At each end of a removable cabinet shelf, a ledge takes 245 N from each of two ribs and passes it to two clips, and it also keeps the shelf from sliding off them. Measured from the shelf's centre and underside, the end flange's inner face is 567 mm out and 20 mm high, the deck's underside is 19 mm up, the ribs' flat crowns lie 1 mm up at ±125 mm and end 565 mm out, and the front and rear lips leave ±261 mm free. The clips support the ledge 245 mm behind and 205 mm in front of the centre; each has an upright lip 10.4 mm wide and 9 mm high, with its outer face 551.5 mm out, and 3,000 ledges are needed a year.

The ribs don't stand over the clips, so the ledge has to bridge between them. The rear clip carries 223 N, and the nearer rib is 120 mm away, which makes 27 N m. I use an angle of 1 mm DC01 with 13 mm legs, laser-cut and folded. Alone it would see 27,000 / 44 mm³, about 610 MPa, and yield. Welded to the shelf's end flange, it works together with flange and deck.

The lower leg fills the 1 mm under the ribs. Its inner edge stands 2.5 mm from the clips' lips, so the shelf can't slide off sideways. Two ears, 12 mm apart, flank the rear clip's lip with 0.8 mm on each side and stop it sliding fore and aft.

Both legs have these ears. Given a quarter turn, the ledge fits the other end of the shelf with its ears still at the rear, so one part serves both. Its 520 mm length clears the shelf's lips.

CAD program (CadQuery, mm):

```python
"""Shelf ledge. The lip at a shelf's end carries the ribs to the clips. It is an angle of its own, welded in after the ribs.
x = 0 is the end flange's inner face, 567 mm out from the shelf's centre, which lies toward -x; y = 0 is the shelf's centre, with the rear toward -y, and z = 0 its underside."""

import cadquery as cq

T = 1
BEND_R = 0.8
REAR_UPRIGHT_Y = 85
SHELF_D = 550
SHELF_LIP = 14
SHELF_Y = 330
LEDGE_W = SHELF_LIP - T
EAR_W = 8
EAR_H = 5
EAR_PITCH = 20
UP = (True, True, False)

ledge = (
    cq.Workplane("XZ")
    .polyline([(-LEDGE_W, 0), (0, 0), (0, LEDGE_W), (-T, LEDGE_W), (-T, T), (-LEDGE_W, T)])
    .close()
    .extrude(SHELF_D / 2 - SHELF_LIP - 1, both=True)
)
ledge = ledge.edges("|Y and >X and <Z").fillet(BEND_R * T + T)
ledge = ledge.edges("|Y").edges(cq.selectors.NearestToPointSelector((-T, 0, T))).fillet(BEND_R * T)

# two ears flank the rear clip's lip; each leg has them, to serve either end
ear_y = REAR_UPRIGHT_Y - SHELF_Y
ear_mid = LEDGE_W + EAR_H / 2
flat_ears = (
    cq.Workplane("XY", origin=(-ear_mid, ear_y, 0))
    .rarray(1, EAR_PITCH, 1, 2)
    .box(EAR_H, EAR_W, T, centered=UP)
)
upright_ears = (
    cq.Workplane("YZ", origin=(-T, ear_y, ear_mid))
    .rarray(EAR_PITCH, 1, 2, 1)
    .box(EAR_W, EAR_H, T, centered=UP)
)

result = ledge.union(flat_ears).union(upright_ears)
```
